If the power fails, someone must be able to wind the drill back by hand. The feed motor has a rear shaft for this: 5 mm across, standing 12 mm out of the motor's rear face, with a flat 2 mm from its axis over the outer 10 mm.

An electronics box, 45 mm long, hangs on that rear face. It has an 8.6 mm hole in line with the shaft, and a 4 mm hole in its side, 7 mm from the motor, for a key. Design what the fingers turn. The box's inside is crowded, so stay within the 8.6 mm all the way through. Behind the box there's free space. Moving the feed against its full 100 N takes 0.035 N m. The piece spins with the motor at up to 60 rev/min, and gets wiped clean. We need ten a year.

The shaft ends 33 mm inside the box, so the knob needs a long stem. Stem and head are one turned piece of 6061.

The stem is 8 mm across, 0.3 mm clear all round in the box's hole, and 45 mm long. It starts 1 mm from the motor, which leaves the head 1 mm clear of the box. A 5 mm bore, 12 mm deep, takes 11 mm of the shaft.

An M2 set screw sits 5 mm from the stem's end, 6 mm from the motor, where a key reaches it through the side hole. It bears on the flat. From there to the stem's surface is 2 mm, so a 2 mm screw lies flush and can't catch a wire.

The head is 12.5 mm across and 12 long. Full load then asks 0.035 / 0.00625 = 5.6 N of the fingertips. It is left smooth, because it turns in the open.

The model, in build123d:

```python
"""Feed knob. z = 0 is the head's face toward the box, 46 mm behind the motor's rear face; z runs along the stem toward the motor."""

from build123d import *

KNOB_D = 12.5
KNOB_L = 12
KNOB_STEM = 8
KNOB_STEM_L = 45
HIGH = (Align.CENTER, Align.CENTER, Align.MAX)
CUT = Mode.SUBTRACT
KNOB_OUTSIDE = [(KNOB_D - 1, -KNOB_L), (KNOB_D, 0.5 - KNOB_L), (KNOB_D, 0), (KNOB_STEM, 0), (KNOB_STEM, KNOB_STEM_L - 0.4), (KNOB_STEM - 0.8, KNOB_STEM_L)]


def facing(way, *points):
    """Places on a face that looks along way."""
    return Locations(*[Plane(p, z_dir=way).location for p in points])


def drill(d, depth, pointed=False):
    Cylinder(d / 2, depth, align=HIGH, mode=CUT)
    if pointed:
        with Locations((0, 0, -depth)):
            Cone(0, d / 2, 0.3 * d, align=HIGH, mode=CUT)


def section(outside, inside=None):
    """Half the section of a turned piece, on the XZ plane."""
    inside = inside or [(0, outside[0][1]), (0, outside[-1][1])]
    ring = list(outside) + list(reversed(inside)) + [outside[0]]
    with BuildSketch(Plane.XZ) as half:
        with BuildLine():
            for a, b in zip(ring, ring[1:]):
                if len(b) > 2:
                    RadiusArc((a[0] / 2, a[1]), (b[0] / 2, b[1]), -b[2])
                elif a[:2] != b:
                    Line((a[0] / 2, a[1]), (b[0] / 2, b[1]))
        make_face()
    return half.sketch


KNOB_SET = KNOB_STEM_L - 5

with BuildPart() as knob:
    revolve(section(KNOB_OUTSIDE), Axis.Z)
    with Locations((0, 0, KNOB_STEM_L)):
        drill(5, 12)
    with facing((1, 0, 0), (KNOB_STEM / 2, 0, KNOB_SET)):
        drill(2, KNOB_STEM / 2)

result = knob.part
```
